- Spacer between a robot's tool flange and the hose coupling that carries the spray head.
- Datum: the flange's face, z forward, in mm.
- Flange: 114 across; recess 80 across and 3 deep; four M5 threads at radius 45, at 45° to the axes; a 4 mm dowel at radius 45, 180°.
- Coupling: rear face at z 30, 96 across, with a 58 mm spigot 3 long; eight M5 screws at radius 34, from 22.5° on; a 4 mm dowel at radius 42, 180°.
- Eight hoses and a cable pass through the middle and need 50 mm.
- Load: 15 kg at z 130, and up to 190 N m about the axis if the head catches.
- Paint and solvent all round; keep it light.
- 80 a year.

The two bolt circles differ, so the ring takes the flange's screws outside and the coupling's inside. It is turned from 7075 hollow bar, which is light and holds M5 threads well. Solvent doesn't harm it.

The body is 100 mm across and 30 mm long. A 2.5 mm spigot centres it in the flange. The bore is 58 mm throughout, so it receives the coupling's spigot and lets the hoses pass.

The four flange screws bear on 12 mm of metal at the bottom of 18 mm deep pockets. At radius 45 a pocket of 5 mm radius just touches the rim, so each is opened outward and no thin skin remains.

With about 7 kN in each screw, friction holds 4 × 7,000 × 0.15 × 0.045 = 189 N m. The dowel backs it up and sets the angle. Eight M5 threads, 13 mm deep, take the coupling.

The part in build123d (millimetres):

```python
"""Coupling ring. The flange's face, z = 0 in the brief, lies at z = 130 here."""

from math import acos, atan2, cos, hypot, pi, radians, sin, tan
from typing import NamedTuple
from build123d import *

PLAY = 0.04
LEAD_IN = 0.8
UP, DOWN = 1, -1  # the side of a plane that a tool comes from
PITCH = {3: 0.5, 4: 0.7, 5: 0.8, 6: 1, 8: 1.25, 10: 1.5, 12: 1.75, 16: 2}
TAP_DRILL = {3: 2.5, 4: 3.3, 5: 4.2, 6: 5, 8: 6.8, 10: 8.5, 12: 10.2, 16: 14}
CLEARANCE = {3: 3.4, 4: 4.5, 5: 5.5, 6: 6.6, 8: 9, 10: 11, 12: 13.5, 16: 17.5}
CAP_HEAD = {3: 5.5, 4: 7, 5: 8.5, 6: 10, 8: 13, 10: 16, 12: 18, 16: 24}
DRILL_POINT = 140


def at_z(z, x=0, y=0):
    return Plane((x, y, z), (1, 0, 0), (0, 0, 1))  # spots are (x, y)


def polar(r, angle):
    return r * cos(radians(angle)), r * sin(radians(angle))


def ring(r, count, start=0):
    return [polar(r, start + 360 * k / count) for k in range(count)]


def normals(circles):
    """The outward direction of the band from each circle to the next."""
    return [atan2(b[1] - a[1], b[0] - a[0]) - acos((a[2] - b[2]) / hypot(b[0] - a[0], b[1] - a[1])) for a, b in zip(circles, circles[1:] + circles[:1])]


def outline(circles, inset=0):
    """The face inside a band laid anticlockwise round circles (x, y, r); it passes outside those with r < 0."""
    if len(circles) == 1:
        x, y, r = circles[0]
        return Face(Wire.make_circle(r - inset, Plane((x, y, 0))))
    pairs, ways = zip(circles, circles[1:] + circles[:1]), normals(circles)

    def rim(c, angle):
        return c[0] + (c[2] - inset) * cos(angle), c[1] + (c[2] - inset) * sin(angle)

    edges = []
    for (a, b), came, goes in zip(pairs, ways[-1:] + ways, ways):
        if a[2]:
            turn = (goes - came) % (2 * pi) - (2 * pi if a[2] < 0 else 0)
            edges.append(Edge.make_three_point_arc(rim(a, came), rim(a, came + turn / 2), rim(a, goes)))
        edges.append(Edge.make_line(rim(a, goes), rim(b, goes)))
    return Face(Wire(edges))


def prism(plane, circles, length, inset=0):
    return Solid.extrude(plane * outline(circles, inset), plane.z_dir * length)


def revolved(points):
    """The half section through (diameter, z) points, to turn about z."""
    return Face(Wire.make_polygon([(d / 2, 0, z) for d, z in points]))


def steps(z, *lands):
    """The corners of a stepped shaft or bore from z upward; each land is (diameter, z at which it ends)."""
    starts = [z] + [end for _, end in lands]
    return [p for (d, end), start in zip(lands, starts) for p in ((d, start), (d, end))]


class Round(NamedTuple):
    """A turned shape: corners (diameter, z) outside and inside, from the low end up, and grooves (diameter, z0, z1)."""
    outer: list
    inner: list = []
    grooves: list = []
    lead_in: float = 0.4

    def chains(self):
        """Outside and inside with a lead-in on each square edge."""
        inner = self.inner or [(0, self.outer[0][1]), (0, self.outer[-1][1])]
        loop = [Vector(d / 2, z) for d, z in self.outer + inner[::-1]]
        broken = []
        for a, b, c in zip(loop[-1:] + loop, loop, loop[1:] + loop[:1]):
            square = b.X > 0 and (b - a).normalized().cross((c - b).normalized()).Z > 0.999 and min((b - a).length, (c - b).length) > 2.2 * self.lead_in
            points = [b + (p - b).normalized() * self.lead_in for p in (a, c)] if square and self.lead_in else [b]
            broken.append([(round(2 * p.X, 4), round(p.Y, 4)) for p in points])
        return sum(broken[:len(self.outer)], []), sum(broken[len(self.outer):], [])[::-1]

    def inward(self, groove):
        """True of a groove in the bore."""
        d, z0, z1 = groove
        land = next(a[0] for a, b in zip(self.outer, self.outer[1:]) if a[1] <= z0 and z1 <= b[1])
        bore = next((a[0] for a, b in zip(self.inner, self.inner[1:]) if a[1] <= z0 and z1 <= b[1]), 0)
        return d - bore < land - d

    def sketch(self):
        outer, inner = self.chains()
        face = revolved(outer + inner[::-1])
        for groove in self.grooves:
            d, z0, z1 = groove
            mouth = d - 12 if self.inward(groove) else d + 12
            face = face.cut(revolved([(d, z0), (mouth, z0), (mouth, z1), (d, z1)]))
        return face


class Holes(NamedTuple):
    """Like holes that enter at a plane. thread: size and depth; seat: a counterbore's diameter and depth."""
    plane: Plane
    way: int
    spots: list
    d: float
    depth: float
    thread: tuple = ()
    seat: tuple = ()
    sink: float = 0
    reamed: bool = False
    point: float = DRILL_POINT

    def places(self, out=0):
        """Where a screw's head bears, z pointing out of the hole."""
        sunk = self.seat[1] if self.seat else 0
        return [self.plane.location * Pos(x, y) * Rot(0 if self.way > 0 else 180, 0, 0) * Pos(0, 0, out - sunk) for x, y in self.spots]

    def bit(self):
        sunk = self.seat[1] if self.seat else 0
        mouth, deep = self.seat or self.thread or (0, 0)
        wall = [(mouth, 2), (mouth, -deep), (self.d, -deep)] if mouth else [(self.sink + 4, 2), (self.d, (self.d - self.sink) / 2)] if self.sink else [(self.d, 2)]
        point = self.d / 2 / tan(radians(self.point / 2))
        end = [(self.d, -self.depth), (0, -self.depth - point)] if self.depth > sunk else [(0, -sunk)]
        return Solid.revolve(revolved([(d, z + sunk) for d, z in [(0, 2), *wall, *end]]), 360, Axis.Z)


def tapped(size, plane, way, spots, depth):
    return Holes(plane, way, spots, TAP_DRILL[size], depth + 2 * PITCH[size], thread=(size, depth))


def clear(size, plane, way, spots, thick, sunk=0):
    return Holes(plane, way, spots, CLEARANCE[size], thick + 1, seat=(CAP_HEAD[size] + 1, sunk) if sunk else ())


def reamed(d, plane, way, spots, depth):
    return Holes(plane, way, spots, d, depth, sink=round(d) + 1, reamed=True)


def drill(*patterns):
    for holes in patterns:
        with Locations(*holes.places()):
            add(holes.bit(), mode=Mode.SUBTRACT)


class Cut(NamedTuple):
    """What a mill takes away above a floor. land: how far in from the outline there is metal; fit: its wall locates a piece;
    boss: the outline stays, and the land round it goes; chamfered: the wall ends in a lead-in."""
    name: str
    floor: Plane
    way: int
    shape: list
    height: float
    land: float = 0
    fit: bool = False
    boss: bool = False
    chamfered: bool = False

    def swept(self):
        floor = Face(outline(self.shape, -self.land).outer_wire(), [outline(self.shape).outer_wire()]) if self.boss else outline(self.shape)
        return Solid.extrude(self.floor * floor, self.floor.z_dir * self.way * self.height)

    def lead_in(self):
        edge, side = self.floor.offset(self.way * (self.height - LEAD_IN)), -1 if self.boss else 1
        cone = Solid.make_loft([(edge.offset(self.way * h) * outline(self.shape, -side * h)).outer_wire() for h in (0, 1)], True)
        return prism(edge, self.shape, self.way, -1).cut(cone) if self.boss else cone


def mill(*cuts):
    for name in dict.fromkeys(cut.name for cut in cuts):
        add([cut.swept() for cut in cuts if cut.name == name], mode=Mode.SUBTRACT)
    for cut in cuts:
        if cut.chamfered:
            add(cut.lead_in(), mode=Mode.SUBTRACT)


def keyway(key):
    """For a DIN 6885 key of that width and top."""
    width, reach = key[0] + 0.02, key[1] + 0.3
    return Face(Wire.make_polygon([(0, -width / 2), (reach, -width / 2), (reach, width / 2), (0, width / 2)]))


def scallops(spots, plane, r, height, spread=0, way=UP):
    """Screw pockets that open to the outside; spread: how much wider than round they are each way."""
    def shape(x, y):
        rim = [(0, -spread), (12, -spread), (12, spread), (0, spread)] if spread else [(0, 0), (12, 0)]
        return [(x + (u * x - v * y) / hypot(x, y), y + (u * y + v * x) / hypot(x, y), r) for u, v in rim]

    return [Cut("screw pocket", plane, way, shape(*spot), height) for spot in spots]


TOOL_FACE = 130
COUPLING_FROM = 160
TOOL_PILOT, TOOL_SPOTS, TOOL_DOWEL = 80, ring(45, 4, 45), [polar(45, 180)]
COUPLING_RING = Round(steps(TOOL_FACE - 2.5, (TOOL_PILOT - PLAY, TOOL_FACE), (100, COUPLING_FROM)), steps(TOOL_FACE - 2.5, (58, COUPLING_FROM)))
COUPLING_SPOTS, COUPLING_DOWEL = ring(34, 8, 22.5), [polar(42, 180)]
COUPLING_RING_SCREWS = clear(5, at_z(TOOL_FACE + 12), UP, TOOL_SPOTS, 12)
COUPLING_RING_HOLES = [COUPLING_RING_SCREWS, tapped(5, at_z(COUPLING_FROM), UP, COUPLING_SPOTS, 13), reamed(4, at_z(TOOL_FACE), DOWN, TOOL_DOWEL, 7),
                       reamed(4, at_z(COUPLING_FROM), UP, COUPLING_DOWEL, 7)]
COUPLING_RING_CUTS = scallops(TOOL_SPOTS, COUPLING_RING_SCREWS.plane, 5, COUPLING_FROM - TOOL_FACE - 12)


def turned(shape, *holes, cuts=(), spur=None, bevels=(), key=None):
    with BuildPart() as part:
        revolve(shape.sketch(), Axis.Z)
        if spur:
            extrude(spur.sketch(), spur.z1 - spur.z0, dir=(0, 0, 1), mode=Mode.SUBTRACT)
        for bevel in bevels:
            add(bevel.gaps(), mode=Mode.SUBTRACT)
        if key:
            extrude(keyway(key), 200, both=True, mode=Mode.SUBTRACT)
        mill(*cuts)
        drill(*holes)
    return part.part


result = turned(COUPLING_RING, *COUPLING_RING_HOLES, cuts=COUPLING_RING_CUTS)
```
